A saw's moving blade guard needs a pivot on the side of the head that can be swung away from the blade bolt without coming off the saw. With the guard's pivot as datum (y back, z up, mm), the head offers a flat seat with M5 threads at (63.5, 17.5) and (−47, −16), and the blade's axis is at (5, −12). The guard turns on an 8 mm shoulder screw whose shoulder is 2.8 mm long, and the straight leg of its closing spring needs a rest near (28, −27), up to 10 mm out from the seat. Boards knock the guard with about 50 N. Build 30,000 a year, for dusty work.

Everything here lies in one plane except the spring's rest, so I stamp the plate from 2.5 mm DC01 steel and paint it. That thickness leaves the shoulder screw 0.3 mm of end play, and 50 N on the 8.15 mm hole presses with only 2.5 MPa.

The rear screw has a round 5.5 mm hole. The front one has a short straight slot of the same width, square to the line between the screws and open at the plate's lower edge. With both screws slack, the plate swings up off the front screw and takes the guard with it.

The outline is a disc of 67 mm radius, cut straight 24 mm below the pivot. From that edge a 12 mm wide tab bends outward and stands 8 mm proud for the spring's leg. Its inside radius equals the thickness, so it folds without cracking.

The model, in FreeCAD:

```python
"""Mounting plate. Carries the lower guard's pivot; the tab holds its spring. With its screws slack it swings up about the rear one, off the blade bolt.

Origin on the head's hinge, in the blade's plane. The brief's datum, the guard's pivot, lies at y = -208, z = -56; the seat is at x = -18, and -x points out from it."""

from math import sqrt

import FreeCAD as App
import Part
from FreeCAD import Vector

STRIP = 2.5
SHOULDER_D = 8
PLATE_AT, PLATE_R, PLATE_X = (-200, -60), 66, -18
PLATE_SCREWS, PLATE_SLOT = [(-144.5, -38.5), (-255, -72)], (-251, -85)  # the front screw lies in an open slot
GUARD_PIVOT = (-208, -56)
PLATE_LOW, TAB_HALF, TAB_HIGH = -80, 6, 8
TAB_Y = GUARD_PIVOT[0] + 28

x0, x1, z = PLATE_X, PLATE_X - STRIP, PLATE_LOW
through = Vector(-STRIP, 0, 0)

# the disc, cut off straight at the bottom
r = PLATE_R + 1
half_chord = sqrt(r**2 - (z - PLATE_AT[1]) ** 2)
start = Vector(x0, PLATE_AT[0] - half_chord, z)
top = Vector(x0, PLATE_AT[0], PLATE_AT[1] + r)
end = Vector(x0, PLATE_AT[0] + half_chord, z)
outline = Part.Wire([
    Part.Arc(start, top, end).toShape(),
    Part.LineSegment(end, start).toShape(),
])
plate = Part.Face(outline).extrude(through)

# the bent tab
bend = STRIP - 0.01
y = TAB_Y - TAB_HALF
s = sqrt(0.5)
p0 = Vector(x1, y, z)
p1 = Vector(x1, y, z - STRIP + bend)
inner_mid = Vector(x1 - bend + s * bend, y, z - STRIP + bend - s * bend)
p2 = Vector(x1 - bend, y, z - STRIP)
p3 = Vector(x1 - TAB_HIGH, y, z - STRIP)
p4 = Vector(x1 - TAB_HIGH, y, z - 2 * STRIP)
p5 = Vector(x0 - 2 * STRIP, y, z - 2 * STRIP)
outer_mid = Vector(x0 - 2 * STRIP + s * 2 * STRIP, y, z - s * 2 * STRIP)
p6 = Vector(x0, y, z)
profile = Part.Wire([
    Part.LineSegment(p0, p1).toShape(),
    Part.Arc(p1, inner_mid, p2).toShape(),
    Part.LineSegment(p2, p3).toShape(),
    Part.LineSegment(p3, p4).toShape(),
    Part.LineSegment(p4, p5).toShape(),
    Part.Arc(p5, outer_mid, p6).toShape(),
    Part.LineSegment(p6, p0).toShape(),
])
tab = Part.Face(profile).extrude(Vector(0, 2 * TAB_HALF, 0))

# the slot, open at the bottom
a, b = Vector(x0, *PLATE_SCREWS[1]), Vector(x0, *PLATE_SLOT)
along = (b - a).normalize() * (5.5 / 2)
across = Vector(0, -along.z, along.y)
slot_outline = Part.Wire([
    Part.LineSegment(a + across, b + across).toShape(),
    Part.LineSegment(b + across, b - across).toShape(),
    Part.LineSegment(b - across, a - across).toShape(),
    Part.Arc(a - across, a - along, a + across).toShape(),
])
slot = Part.Face(slot_outline).extrude(through)

pivot_hole = Part.makeCylinder((SHOULDER_D + 0.15) / 2, STRIP, Vector(x0, *GUARD_PIVOT), Vector(-1, 0, 0))
screw_hole = Part.makeCylinder(5.5 / 2, STRIP, Vector(x0, *PLATE_SCREWS[0]), Vector(-1, 0, 0))

plate = plate.fuse(tab).cut(slot).cut(pivot_hole).cut(screw_hole).removeSplitter()

result = plate
Part.show(result)
```
